- Carries a circuit board and two cable clips behind the connector panel of a robot's base. It slides in with the panel.
- Datum: panel's inner face and centreline, base underside; x inward, y sideways, z up, mm.
- Panel: steel, 4.76 thick. It is the only support, and no hole may pierce it.
- Opening to pass: 352 wide, z 32 to 144.
- Panel nuts, 28 across corners: y 122, z 74 and y −125, z 54. Power socket above z 70.
- Board: 100 × 170, centred at x 80, on 8 mm spacers; M3 screws at ±45, ±80 from its centre.
- Clips for 20 and 19 mm bundles, M6, at x 292, y ±42. One must earth a cable's braid.
- Load: board and harness, a few kilograms, shaken in transport.
- Dry inside. 400 a year.

A sheet with one bent edge does this job. It is 310 mm long, so the clips sit at its inner end, and 210 mm wide. That carries the 170 mm board and still clears the nearer nut by 3 mm.

The edge turns up 26 mm and is welded to the panel, so no screw goes through. It ends at z 62, below the power socket. The tray's underside lies at z 36, 4 mm above the opening's sill.

I take 3.04 mm mild steel. It welds to the panel, is stiff enough to stand out from one edge, and gives an M3 thread six turns. So the board's four holes are tapped in the sheet and need no nuts underneath. The clips bolt through 6.6 mm holes.

The laser cuts the blank, and one bend of 4 mm inside radius finishes the shape. The finish is zinc, since paint would insulate the clip that earths the braid.

The model, in OpenSCAD:

```openscad
// Board tray. x and y are as in the brief; z 0 is the tray's underside, 36 above the base's.

$fn = 96;
eps = 0.01;

function four(x, y) = [[x, y], [-x, y], [-x, -y], [x, -y]];

M3 = 3;
M6_CLEAR = 6.6;

SHEET = 3.04;
BEND_R = 4;
TRAY_SIZE = [310, 210];
TRAY_LIP = 26;
CORNER_R = 8;
BOARD_X = 80;
BOARD_SCREWS = four(45, 80);
TRAY_CLIPS = [[292, 42], [292, -42]];

function arc(c, r, from, to, steps = 24) =
    [for (i = [0 : steps])
        let (a = from + (to - from) * i / steps)
        c + r * [cos(a), sin(a)]];

// A bend and its flange, standing on the y axis, with the sheet toward +x.
module bent(length, width, height, t, r) {
    c = [r + t, r + t];
    rotate([90, 0, 0])
        linear_extrude(width, center = true)
            polygon(concat(
                [[length, 0], [length, t]],
                arc(c, r, 270, 180),
                [[t, height], [0, height]],
                arc(c, r + t, 180, 270)
            ));
}

module angle_flat(size, r) {
    hull() {
        translate([-eps, -size[1] / 2])
            square([size[0] - r + eps, size[1]]);
        for (y = [-1, 1])
            translate([size[0] - r, y * (size[1] / 2 - r)])
                circle(r);
    }
}

// Threads are drawn at their major diameter.
module drill(places, d) {
    for (place = places)
        translate([place[0], place[1], -eps])
            cylinder(d = d, h = SHEET + 2 * eps);
}

module board_tray_sheet() {
    difference() {
        intersection() {
            bent(TRAY_SIZE[0] + eps, TRAY_SIZE[1] + 2 * eps, TRAY_LIP, SHEET, BEND_R);
            translate([0, 0, -eps])
                linear_extrude(TRAY_LIP + 2 * eps)
                    angle_flat(TRAY_SIZE, CORNER_R);
        }
        drill(TRAY_CLIPS, M6_CLEAR);
        translate([BOARD_X, 0, 0])
            drill(BOARD_SCREWS, M3);
    }
}

board_tray_sheet();
```
